The handle of a rooster kettle lifts it from above, forms the bird's back and tail, and carries the hinged head that caps the spout. From the base's centre, two fixed steel ears take M4 screws 76 mm ahead at 120 mm up and 80 mm behind at 115.5 mm up, each 10 mm wide on a 12 mm foot with its face 5 mm off the middle plane; the head hinges on a 3 mm pin 90.4 mm ahead at 131.3 mm up, with a hub 13.5 mm wide and 7 mm in radius, and its 5.2 mm thick lever reaches 49 mm from the pin and swings back 50° to a stop, against a closing spring whose fixed leg bears on the handle 7.5 mm from the pin, on the spout's side. The lid's knob tops out at 171.6 mm and needs 30 mm of hand room above it, total height is limited to 250 mm, the vessel below, 190 mm across and 122 mm high with sides of 76 mm radius, and its spout, which rises 37° to a 28 mm mouth 113 mm ahead at 115 mm up, are at 100 °C, and the grip must take 100 N upward; 30,000 a year.

A hand holds this over a vessel at 100 °C, so I press it from black phenolic, which insulates and stays stiff. The mould parts along the middle of the arch, with 1° of draft, a slide under each foot and one for the lever's slot.

The underside of the arch is at 208 mm, which leaves 36 mm over the knob, and the top is at 220 mm. The grip is 22 by 12 mm. Taken as a beam between screws 156 mm apart, 100 N gives about 8 MPa.

Pockets in the feet fit over the ears and stop twisting, so the two screws only have to hold the feet down. Their heads sit in counterbores on one side. The feet stand 1 mm off the hot vessel.

The front leg has a 14 mm pocket for the hub and a 6.2 mm slot for the lever. A sill behind the hub stops the head at 50°. The arch runs out into three tail feathers, with two hollows from below.

The part in CadQuery (millimetres):

```python
"""Handle, in side view with the head to the left: x runs back and y up from a point on the kettle's axis 120 mm above its base, z toward the viewer."""

import cadquery as cq
from math import copysign, cos, radians, sin, sqrt, tan

BODY_D, BODY_H = 190, 122
BELLY_R, BELLY_Z, CORNER_R = 76, 56.5, 4
BELLY_X = BODY_D / 2 - BELLY_R
MOUTH, SPOUT_RISE = (-113, 0, 115), 37
MOUTH_D, SPOUT_TAPER, SPOUT_L = 28, 5.5, 48
ROOT_R = 2
NOSE_R = 3.2  # the drawn end beyond the mouth; cut off square, it leaves a drip edge
BRACKET_W = 10
BRACKET_FOOT = 12
EAR_Y = 5
EAR_HOLE_Z = 9
BRACKET_ANGLES = (-42, 46)  # from the vertical, round the belly
HANDLE_Z, HANDLE_W, HANDLE_EDGE_R, DRAFT, FOOT_GAP = 120, 22, 2.2, 1, 1
ARCH_OUTER = ((-103.5, 2.9), 90 - SPOUT_RISE, [27, (3, 41), (63, -63), (104, -77), (68, -35), (3, 27), (25, -50), (54, -45)])
ARCH_INNER = ((-60.8, -6), 135, [(50, -96), (88, -81), (59, -38), (39, -67)])
FOOT_HEEL = (-75, -14.5)
FEATHERS = [(((88.5, 17), -25, [(24, -101), (44, -35)]), 19.5), (((95, -8), -40, [(22, -115)]), 17)]  # edge, width
FEATHER_ROOT, FEATHER_EDGE_R = (65, -18), 1.8
TAIL_HOLLOWS, TAIL_HOLLOW_W = [((90.5, 9), 12), ((92.5, -14), 10)], 9  # (inner end, length)
COUNTERBORE_D, COUNTERBORE_H = 9.6, 3.6  # on the far side
CLEAR_D = 4.8  # the two holes take up 0.8 in the brackets' pitch
POCKET_L, POCKET_ENDS, POCKET_PLAY = 27.5, (10.5, 7.5), 0.6
WELD_ROOM = 3  # a chamfer at each pocket's mouth clears an enamelled fillet of 2
POCKET_LEAN = (EAR_HOLE_Z - BRACKET_W / 2) * sin(radians(DRAFT))
SLOT_W, SLOT_REACH = 6.2, 50.5  # the comb's slot, from the pivot
HUB_PLAY, HUB_ROOM, HUB_REACH, SILL_H = 0.5, 9.5, 13.5, 12
OVERLAP = 2  # of the rim over the spout's mouth
PIVOT = (26.6, -6.2)
SWING = 50  # the whole head stands above the spout's axis, and the comb stops 4 mm short of the lid
HUB_R, HUB_W = 7, 13.5
FLARE_D = 4.6
PIN_GRIP = 20
PIN_HEAD_D = 6
PIN_HOLE = 3.1
PIN_END_PLAY = 0.2
SPOUT_AT = cq.Location(MOUTH, (0, 1, 0), SPOUT_RISE - 90)
HEAD_AT = SPOUT_AT * cq.Location((0, 0, -OVERLAP), (1, 0, 0), 90)
PIVOT_AT = HEAD_AT * cq.Location((*PIVOT, 0))
HANDLE_AT = cq.Location((0, 0, HANDLE_Z), (1, 0, 0), 90)
IN_HANDLE = HANDLE_AT.inverse
BRACKETS_AT = [
    cq.Location((side * BELLY_X, 0, BELLY_Z), (0, 1, 0), angle) * cq.Location((0, 0, BELLY_R))
    for side, angle in zip((-1, 1), BRACKET_ANGLES)
]
SCREWS_AT = [at * cq.Location((0, HANDLE_W / 2 - COUNTERBORE_H, EAR_HOLE_Z), (1, 0, 0), -90) for at in BRACKETS_AT]


def right(heading):
    """The direction to the right of a heading."""
    return cq.Vector(sin(radians(heading)), -cos(radians(heading)), 0)


def contour(start, heading, moves, inset=0):
    """A smooth line from start, so far to its right. Each move is a straight (its length) or a bend (radius, degrees to the left).

    Gives the two ends of each straight, and the ends and middle of each bend.
    """
    at, segments = cq.Vector(*start, 0) + right(heading) * inset, []
    for move in moves:
        if isinstance(move, tuple):
            radius, turn = move
            reach = copysign(radius, turn) + inset
            center = at - right(heading) * reach
            middle = center + right(heading + turn / 2) * reach
            heading += turn
            end = center + right(heading) * reach
            segments.append((at, middle, end))
        else:
            end = at + right(heading + 90) * move
            segments.append((at, end))
        at = end
    return segments


def belly(inset=0):
    """The body's form, so far inside its outer skin."""
    low, high = inset, BODY_H - inset
    swell = BELLY_R - CORNER_R
    grow = (BELLY_R - inset) / swell
    # the corners' centres, and where the corners run into the belly
    (x0, z0), (x1, z1) = [(sqrt(swell**2 - (z - BELLY_Z) ** 2), z - BELLY_Z) for z in (CORNER_R, BODY_H - CORNER_R)]
    return (
        cq.Workplane("XZ")
        .moveTo(0, low)
        .lineTo(BELLY_X + x0, low)
        .tangentArcPoint((BELLY_X + x0 * grow, BELLY_Z + z0 * grow), relative=False)
        .threePointArc((BELLY_X + BELLY_R - inset, BELLY_Z), (BELLY_X + x1 * grow, BELLY_Z + z1 * grow))
        .tangentArcPoint((BELLY_X + x1, high), relative=False)
        .lineTo(0, high)
        .close()
        .revolve(360, (0, 0), (0, 1))
    )


def horn(inset=0):
    """The spout's form, blended into the body's, so far inside the outer skin."""
    base, tip = -SPOUT_L - inset, NOSE_R - inset
    flank = [(MOUTH_D / 2 - inset - z * tan(radians(SPOUT_TAPER)), z) for z in (base, tip)]
    cone = (
        cq.Workplane("XZ")
        .polyline([(0, base), *flank, (0, tip)])
        .close()
        .revolve(360, (0, 0), (0, 1))
        .faces(">Z")
        .edges()
        .fillet(NOSE_R - inset)
    )
    return (
        cone.union(belly(inset).val().moved(SPOUT_AT.inverse))
        .edges()
        .filter(lambda e: -SPOUT_L < e.Center().z < -SPOUT_L / 2)  # the root, where the spout meets the belly
        .fillet(ROOT_R + inset)
    )


def arch(inset):
    """The outline of the arch and its front foot, so far inside."""
    outer, inner = contour(*ARCH_OUTER, inset), contour(*ARCH_INNER, -inset)
    toe, heel = cq.Vector(*ARCH_OUTER[0], 0), cq.Vector(*FOOT_HEEL, 0)
    front, sole = right(ARCH_OUTER[1] + 90), (heel - toe).normalized()
    shift = (front + sole) * (inset / front.cross(sole).Length)
    toe, heel = toe + shift, heel + shift
    outer[0] = (toe, outer[0][1])
    back = [segment[::-1] for segment in inner[::-1]]
    return [*outer, (outer[-1][-1], back[0][0]), *back, (back[-1][-1], heel), (heel, toe)]


def feather(edge, inset):
    """The outline of a tail feather, its edge so far inside."""
    line, root = contour(*edge, inset), cq.Vector(*FEATHER_ROOT, 0)
    return [*line, (line[-1][-1], root), (root, line[0][0])]


def slab(outline, width, radius):
    """A drafted slab with the bends of its outline rounded."""
    sections = []
    for z in (0, width / 2):
        edges = [
            cq.Edge.makeLine(*points) if len(points) == 2 else cq.Edge.makeThreePointArc(*points)
            for points in outline(z * tan(radians(DRAFT)))
        ]
        sections.append(cq.Wire.assembleEdges(edges).moved(cq.Location((0, 0, z))))
    half = cq.Workplane(obj=cq.Solid.makeLoft(sections, True))
    return half.faces(">Z").edges("not %LINE").fillet(radius).mirror("XY", union=True)


def handle_form():
    """Arch, front foot and three tail feathers, with the holes for the pivot pin and the screws."""
    form = slab(arch, HANDLE_W, HANDLE_EDGE_R)
    for edge, width in FEATHERS:
        form = form.union(slab(lambda inset: feather(edge, inset), width, FEATHER_EDGE_R))
    for turn, end_d in ((180, PIN_HEAD_D), (0, FLARE_D)):
        at = IN_HANDLE * PIVOT_AT * cq.Location((0, 0, 0), (1, 0, 0), turn) * cq.Location((0, 0, HANDLE_W / 2))
        form = form.copyWorkplane(cq.Workplane(cq.Plane(at))).cboreHole(
            PIN_HOLE, end_d + 2 * PIN_END_PLAY, (HANDLE_W - PIN_GRIP) / 2, HANDLE_W / 2
        )
    for screw_at in SCREWS_AT:
        at = IN_HANDLE * screw_at * cq.Location((0, 0, COUNTERBORE_H))
        form = form.copyWorkplane(cq.Workplane(cq.Plane(at))).cboreHole(
            CLEAR_D, COUNTERBORE_D, COUNTERBORE_H, HANDLE_W / 2
        )
    return form


def flared(start, length, width, depth, draft):
    """A rectangular room that widens by the draft over its depth from the starting workplane."""
    spread = 2 * abs(depth) * tan(radians(draft))
    return start.rect(length, width).workplane(offset=depth).rect(length + spread, width + spread).loft()


def pocket(side, at, end):
    """Fits over a bracket and its welds from above; its far wall lies against the ear."""
    x, _, z = (at * cq.Location((0, 0, EAR_HOLE_Z))).toTuple()[0]
    reach, width = BRACKET_W / 2 + POCKET_PLAY, BRACKET_FOOT + POCKET_PLAY
    top = cq.Workplane("XY", origin=(x + end - POCKET_L / 2, EAR_Y - POCKET_LEAN - width / 2, z + EAR_HOLE_Z))
    welds = (
        cq.Workplane(cq.Plane(at))
        .center(WELD_ROOM - BRACKET_W / 2, EAR_Y - BRACKET_FOOT / 2)
        .rect(2 * BRACKET_W, BRACKET_FOOT + 2 * WELD_ROOM)
        .extrude(2 * WELD_ROOM, taper=45)
    )
    size = 4 * POCKET_L
    limits_at = at * cq.Location((side * (size / 2 - reach), 0, EAR_HOLE_Z + reach - size / 2))
    limits = cq.Workplane(cq.Plane(limits_at)).box(size, size, size)
    return flared(top, POCKET_L, width, -2 * POCKET_L, DRAFT).union(welds).intersect(limits)


def tail_hollow(end, length):
    """A rounded hollow in the tail, widening downwards."""
    depth = 2 * POCKET_L
    spread = depth * tan(radians(DRAFT))
    at = cq.Location((*end, 0), (0, 0, 1), -SPOUT_RISE) * cq.Location((0, 0, 0), (1, 0, 0), 90)
    inner, mouth = [
        cq.Sketch().rect(length + 2 * s, TAIL_HOLLOW_W + 2 * s).vertices().fillet(HANDLE_EDGE_R + s)
        for s in (0, spread)
    ]
    return cq.Workplane(cq.Plane(at)).placeSketch(inner, mouth.moved(cq.Location((0, 0, depth)))).loft()


def foot_room():
    """What the feet leave free: the body, the spout, a pocket over each bracket and the hollows of the tail."""
    return [
        horn(-FOOT_GAP).val().moved(IN_HANDLE * SPOUT_AT),
        *[pocket(*foot).val().moved(IN_HANDLE) for foot in zip((-1, 1), BRACKETS_AT, POCKET_ENDS)],
        *[tail_hollow(*hollow).val() for hollow in TAIL_HOLLOWS],
    ]


def comb_room():
    """The hub's pocket and the comb's slot, open along the spout; the sill behind them clears the hub and stops its shoulder."""
    back = HUB_R + HUB_PLAY
    hub, slot = [
        flared(
            cq.Workplane("XZ", origin=((reach - back) / 2, -HUB_ROOM, 0)),
            back + reach,
            width,
            -2 * SLOT_REACH,
            DRAFT / 2,
        )
        for width, reach in ((HUB_W + HUB_PLAY, HUB_REACH), (SLOT_W, SLOT_REACH))
    ]
    sill = (
        cq.Workplane("XY")
        .box(HANDLE_W, HANDLE_W, 2 * HANDLE_W, centered=(False, False, True))
        .translate((HUB_R, SILL_H - HANDLE_W, 0))
        .rotate((0, 0, 0), (0, 0, 1), -SWING)
        .cut(cq.Workplane("XY").circle(back).extrude(2 * HANDLE_W, both=True))
    )
    return hub.union(slot).cut(sill).val().moved(IN_HANDLE * PIVOT_AT)


handle = handle_form()
for room in [*foot_room(), comb_room()]:
    handle = handle.cut(room)

result = handle
```
